- Hinge pin of a gripper jaw on a classroom robot; it also carries torque from the jaw to a gear above.
- Datum: underside of the lower bearing, on the hinge's axis; z up.
- Lower bearing: z 0 to 3.5, bore 3.25. Upper bearing: z 41.3 to 44.8, bore 4.25. Both are plastic.
- Jaw: z 3.9 to 40.9. Over its middle 5.5 mm the bore is 3.94, with a flat 1.57 from the axis; from there it widens to about 4.3 at both ends.
- Gear: underside at z 45.8, blind bore 10 deep, 2.94 across, flat 0.97 from the axis. Both flats face the same way.
- Must go in from above with the gear already on, and come out again undamaged.
- A pupil's 25 N at the jaw's tip, 49 mm out, gives 30 N on each bearing. Torque up to 49 N mm.
- Touched by hands, never oiled.
- 4,000 a year.

A pin that enters from above can only get thinner downwards, apart from the gear's seat on top. So the body is 4 mm and the lower end 3 mm. The shoulder between them, at z 3.9, sits 0.4 mm above the lower bearing. A groove 2.3 mm across, just under that bearing, takes a standard clip; with the clip off, the pin pushes out.

At worst the jaw bears on the pin only at mid-length. Then 30 N at 20.7 mm gives 620 N mm, or about 110 MPa on the flatted 4 mm body, which steel takes.

One flat, 1.6 mm from the axis, runs along the 4 mm body to z 40.5 and turns with the jaw. It stops below the upper bearing, which keeps a full round. The upper neck, 10 mm long, has its flat 1 mm from the axis for the gear. Both face one way, so they are milled in one holding.

On a smooth upper neck, only a press of 0.06 mm would hold the gear along the axis, and plastic slackens with time. So this neck has a knurl 8 mm long, raised to 3.1 mm across before the flat is milled. Its crests bite 0.08 mm deep into the gear's bore. It is a diamond knurl, as straight ridges would let the gear slide along them. The neck stays plain for 1 mm at each end, to start the gear straight and to keep the knurling wheels off the shoulder. The program draws the knurl as a plain band, as wide as its crests.

Stainless 303 machines freely and resists sweaty hands. At 58.1 mm long, it is turned from ground bar.

CAD program (CadQuery, mm):

```python
"""Jaw shaft."""

import cadquery as cq

WALL = 2
SHOULDER = 107
NOSE_TOP = SHOULDER + WALL
LUG_T = 3.5
JAW_Z = 86.5
JAW_H = 37
END_PLAY = 0.4
SHAFT_D = 4
SHAFT_FLAT = 1.6
NECK_D = 3
NECK_FLAT = 1
KNURL_D = 3.1  # across the crests
KNURL_L = 8
JAW_FOOT, JAW_TOP = JAW_Z - JAW_H / 2, JAW_Z + JAW_H / 2
SECTOR_GAP = 0.5  # between the gear's teeth and the housing below them, whose top is NOSE_TOP, when the jaw rests on the lower bearing
SECTOR_Z = NOSE_TOP + END_PLAY + SECTOR_GAP
CAP_H = 12
LOWER_LUG = JAW_FOOT - END_PLAY - LUG_T
GROOVE_D = 2.3
GROOVE_W = 0.65
GROOVE_Z = LOWER_LUG - END_PLAY - GROOVE_W
SHAFT_Z, SHAFT_TOP = GROOVE_Z - 1.25, SECTOR_Z + CAP_H - WALL
SHAFT_L, SHAFT_CHAMFER = SHAFT_TOP - SHAFT_Z, 0.3
SHAFT_FOOT, FLAT_END, SHAFT_STEP = (z - SHAFT_Z for z in (JAW_FOOT, JAW_TOP - END_PLAY, SECTOR_Z))


def cylinder(d, z0, z1):
    return cq.Workplane("XY", origin=(0, 0, z0)).circle(d / 2).extrude(z1 - z0)


def flat(x, z0, z1):
    return cq.Workplane("XY", origin=(x, 0, z0)).box(SHAFT_D - x, 2 * SHAFT_D, z1 - z0, centered=(False, True, False))


def make_jaw_shaft():
    """A hinge pin that goes in from above, with its gear on. Both flats face +x.

    Here z starts at the pin's lower end, 2.3 below the underside of the lower bearing.
    """
    neck = cylinder(NECK_D, 0, SHAFT_L).faces("|Z").edges().chamfer(SHAFT_CHAMFER)
    shaft = cylinder(SHAFT_D, SHAFT_FOOT, SHAFT_STEP).faces("|Z").edges().chamfer(SHAFT_CHAMFER)
    # Diamond knurl that holds the gear along the axis, drawn as a plain band
    knurl_z = (SHAFT_STEP + SHAFT_L) / 2
    knurl = cylinder(KNURL_D, knurl_z - KNURL_L / 2, knurl_z + KNURL_L / 2)
    groove = (
        cq.Workplane("XY", origin=(0, 0, GROOVE_Z - SHAFT_Z))
        .circle(SHAFT_D / 2)
        .circle(GROOVE_D / 2)
        .extrude(GROOVE_W)
    )
    return (
        neck.union(shaft)
        .union(knurl)
        .cut(groove)
        .cut(flat(SHAFT_FLAT, 0, FLAT_END))
        .cut(flat(NECK_FLAT, SHAFT_STEP, SHAFT_L))
    )


result = make_jaw_shaft()
```
